A laser head stands on a 16 mm steel ball so that its beam can be aimed by hand. Design the upper half of the clamp that grips the ball. Three per tool, 1,200 a year.

- Datum: the underside of the lower half. That half has a 25 mm foot, 3 high, then a male M20 × 1 thread from 5 to 13.5, and a cone that meets the ball from below at 25° to the axis. The ball's centre is at 16.
- The ball's stem is 8 mm thick from 7 to 15 mm above the ball's centre, then 12 mm. The stem's free end passes through this part at assembly.
- The stem leans 10° and needs at least 5° more in any direction.
- When slack, the clamp must not drop the ball.
- When tight, it holds against 80 N acting 138 mm from the ball's centre. The aim is then locked for good.
- Black, for use near lasers.

The clamp must hold 80 × 0.138 = 11 N m. A nut on the given M20 thread, with a cone of its own at 25°, squeezes the ball from above. Tightened to 17 N m it pulls about 3.8 kN, so each cone presses with 3.8 / sin 25° = 9 kN. Friction of 0.15 on both then holds about 14 N m.

The mouth is 14 mm: smaller than the ball, which stays in when the nut is slack, and larger than the stem's 12 mm end, which goes through from below. It flares to 17 mm at the top, so the stem can lean about 24°.

The nut is 25 mm across like the foot, and starts 0.4 mm above it, which leaves travel for tightening. A 3 mm hole takes a pin spanner. Three M4 set screws bear on the ball just above its middle and lock the aim.

It is a round part in 6061, turned and cross-drilled, then anodised black.

CAD program (CadQuery, mm):

```python
"""Ball socket. A clamp nut, tightened with a pin spanner. Its mouth is smaller than the ball, which stays in when it is slack."""

from math import cos, radians, sin, tan
import cadquery as cq

EDGE = 0.3
SOCKET_D = 25
SOCKET_LENGTH = 25
BALL_D = 16
BALL_Z = 16
SEAT_FOOT, SOCKET_GAP, SOCKET_MOUTH, SOCKET_FLARE, BALL_SCREW_RISE, BALL_SCREW_ANGLE = 3, 0.4, 14, 17, 2.5, -10
SPANNER_HOLE, SPANNER_DEPTH, SPANNER_Z, SPANNER_ANGLE = 3, 3, 21.5, 200
SEAT_THREAD = 20
SEAT_TOP = 13.5
BALL_CONE = 25


def radial(r, angle, z):
    """A place on a cylinder, its z pointing outward."""
    x, y = cos(radians(angle)), sin(radians(angle))
    return cq.Workplane(cq.Plane(origin=(r * x, r * y, z), normal=(x, y, 0)))


def cone_r(z):
    """The ball lies between two cones. Tightened to 17 N m, the socket pulls 3.8 kN, and at a friction of 0.15 they hold 14 N m, or 100 N at 138 mm from the ball's centre"""
    return (BALL_D / 2 - abs(z - BALL_Z) * sin(radians(BALL_CONE))) / cos(radians(BALL_CONE))


SOCKET_THREAD_END = SEAT_TOP + 1
SOCKET_CONE_Z = BALL_Z + 0.2
MOUTH_Z = BALL_Z + (cone_r(BALL_Z) - SOCKET_MOUTH / 2) / tan(radians(BALL_CONE))
BALL_SOCKET_PROFILE = [
    (SEAT_THREAD / 2 - 0.5, SEAT_FOOT + SOCKET_GAP),
    (SOCKET_D / 2 - EDGE, SEAT_FOOT + SOCKET_GAP),
    (SOCKET_D / 2, SEAT_FOOT + SOCKET_GAP + EDGE),
    (SOCKET_D / 2, SOCKET_LENGTH - 1),
    (SOCKET_D / 2 - 1, SOCKET_LENGTH),
    (SOCKET_FLARE / 2, SOCKET_LENGTH),
    (SOCKET_MOUTH / 2, MOUTH_Z + 0.5),
    (SOCKET_MOUTH / 2, MOUTH_Z),
    (cone_r(SOCKET_CONE_Z), SOCKET_CONE_Z),
    (SEAT_THREAD / 2 - 0.5, SOCKET_CONE_Z),
]


def ball_screws(r):
    """Three set screws lock the socket once the head is aimed."""
    return [radial(r, BALL_SCREW_ANGLE + 120 * k, BALL_Z + BALL_SCREW_RISE) for k in range(3)]


SPANNER_PLACE = radial(SOCKET_D / 2, SPANNER_ANGLE, SPANNER_Z)

part = cq.Workplane("XZ").polyline(BALL_SOCKET_PROFILE).close().revolve(360, (0, 0), (0, 1))
part = part.cut(cq.Workplane("XY").circle(SEAT_THREAD / 2).extrude(SOCKET_THREAD_END))
for place in ball_screws(BALL_D / 4):
    part = part.cut(place.circle(4 / 2).extrude(SOCKET_D / 2))
part = part.cut(SPANNER_PLACE.circle(SPANNER_HOLE / 2).extrude(-SPANNER_DEPTH))

result = part
```
